The last link of a palletizing robot: it turns with the gear unit above and carries the gripper below. Datum is the tool face, z = 0, with z upward.

The gripper side follows ISO 9409-1-160-6-M10: six M10 on a 160 circle, a 100 mm pilot, and a 10 mm pin 80 mm from the axis. The gear unit's flange sits at z = 39 with twelve M8 on a 174 circle. Its 158 mm pilot carries an O-ring at z = 33 and reaches down to z = 27, and gears within 56 mm of the axis reach z = 16. They run in oil, which must stay in and be drainable here. A housing of 208 mm bore surrounds the part above z = 28. A gauge pin at z = 34 looks for a V in the rim to find zero; there it stands 50° clockwise from the 10 mm pin, seen from above.

Load: 180 kg, 0.6 kN m of bending and 1.65 kN m of torque. We build 400 a year, and users change grippers.

Everything here is round about one axis, so I turn the part from bar and then drill it from both faces and the rim. It is 200 mm across, which clears the housing by 4 mm.

A 7 mm web closes the middle. Below it is the 100 mm tool pilot. Above it, a 122 mm recess gives the gears 2 mm underneath and 5 mm around, and a 158 mm seat centres the gear unit and seals on its O-ring. The M10 holes are blind, so no oil reaches the tool screws.

The twelve M8 leave only 4 mm of metal to the pilot seat, and the M10 threads are used at every gripper change. Both speak for 42CrMo4 over plain steel.

A drain plug, M16 × 1.5, sits sunk in the rim at z = 17, and a 6 mm hole leads to it from the recess. The zero mark is a V 2 mm deep. The finish is blackened.

The model, in CadQuery:

```python
"""Tool flange."""

import math
import cadquery as cq

COARSE = {8: 1.25, 10: 1.5}
LEAD_IN = 0.8  # chamfer on seats and turned edges
TIGHT = 0.03  # interference of a bought bearing ring or dowel in its seat

FLANGE_DOWN = 260
CARRIER_4_Z = -171
CASE_4_D, CASE_4_FACE = 158, 50
TOOL_PILOT = 100  # ISO 9409-1-160-6-M10
GAUGE_4_ANGLE, GAUGE_4_Z = -50, -226
FLANGE_LENGTH = FLANGE_DOWN + CARRIER_4_Z - CASE_4_FACE
FLANGE_D = 200


def cutter(points):
    """The room that a tool of this half section (radius, z) clears."""
    return cq.Workplane("XZ").polyline(points).close().revolve(360, (0, 0), (0, 1)).val()


def bored(d, depth, drill_d, drill_depth):
    """A tapped or reamed hole with its deeper drilled core."""
    return cutter([(0, 0), (d / 2, 0), (d / 2, -depth), (drill_d / 2, -depth),
                   (drill_d / 2, -drill_depth), (0, -drill_depth - 0.3 * drill_d)])


def tapped(d, depth):
    """A hole with a coarse thread of that depth."""
    pitch = COARSE[d]
    return bored(d, depth, round(d - pitch + 0.01, 1), depth + 2 * pitch)


# turned body
r, pilot, case = FLANGE_D / 2, TOOL_PILOT / 2, CASE_4_D / 2
body = (
    cq.Workplane("XZ")
    .polyline([
        (0, 7), (pilot, 7), (pilot, LEAD_IN), (pilot + LEAD_IN, 0),
        (r - LEAD_IN, 0), (r, LEAD_IN), (r, FLANGE_LENGTH - LEAD_IN), (r - LEAD_IN, FLANGE_LENGTH),
        (case + LEAD_IN, FLANGE_LENGTH), (case, FLANGE_LENGTH - LEAD_IN), (case, FLANGE_LENGTH - 13),
        (61 + LEAD_IN, FLANGE_LENGTH - 13), (61, FLANGE_LENGTH - 13 - LEAD_IN), (61, 14), (0, 14),
    ])
    .close()
    .revolve(360, (0, 0), (0, 1))
)

# tool screws and dowel
tool_face = cq.Plane(origin=(0, 0, 0), xDir=(1, 0, 0), normal=(0, 0, -1))
tool_screw = tapped(10, 13)
tool_dowel = bored(10 - TIGHT, 10, 9.8, 11)
tool_holes = cq.Workplane(tool_face).polarArray(80, 30, 360, 6).eachpoint(lambda loc: tool_screw.moved(loc), True)
dowel_hole = cq.Workplane(tool_face).pushPoints([(80, 0)]).eachpoint(lambda loc: tool_dowel.moved(loc), True)

# reducer case screws
case_screw = tapped(8, 18)
case_holes = (
    cq.Workplane("XY", origin=(0, 0, FLANGE_LENGTH))
    .polarArray(87, 15, 360, 12)
    .eachpoint(lambda loc: case_screw.moved(loc), True)
)

# plug: M16x1.5 with a counterbore, and a drilled passage into the bore
flange_plug = cq.Plane(origin=(-FLANGE_D / 2, 0, 17), xDir=(0, -1, 0), normal=(-1, 0, 0))
plug_thread = cutter([(0, 0), (12, 0), (12, -6), (8, -6), (8, -22), (7.25, -22), (7.25, -25), (0, -25 - 0.3 * 14.5)])
plug_drill = cutter([(0, 0), (3, 0), (3, -41), (0, -41 - 0.3 * 6)])
plug_hole = cq.Workplane(obj=plug_thread.moved(flange_plug.location))
plug_passage = cq.Workplane(obj=plug_drill.moved(flange_plug.location))

# V notch with a round end; a zeroing gauge's pin rides down one flank and up the other
notch_z, notch_length, notch_depth = FLANGE_DOWN + GAUGE_4_Z, 12, 2
half = notch_depth * math.tan(math.radians(120 / 2))
vee = (
    cq.Workplane("XY", origin=(FLANGE_D / 2, 0, notch_z))
    .polyline([(0, -half), (0, half), (-notch_depth, 0)])
    .close()
    .extrude(notch_length / 2, both=True)
    .rotate((0, 0, 0), (0, 0, 1), GAUGE_4_ANGLE)
)
vee_end = (
    cq.Workplane("XY", origin=(FLANGE_D / 2, 0, notch_z - notch_length / 2))
    .polyline([(0, 0), (0, half), (-notch_depth, 0)])
    .close()
    .revolve(180, (0, 0), (-1, 0))
    .rotate((0, 0, 0), (0, 0, 1), GAUGE_4_ANGLE)
)

result = (
    body
    .cut(tool_holes, clean=False)
    .cut(dowel_hole, clean=False)
    .cut(case_holes, clean=False)
    .cut(plug_hole, clean=False)
    .cut(plug_passage, clean=False)
    .cut(vee, clean=False)
    .cut(vee_end, clean=False)
)
```
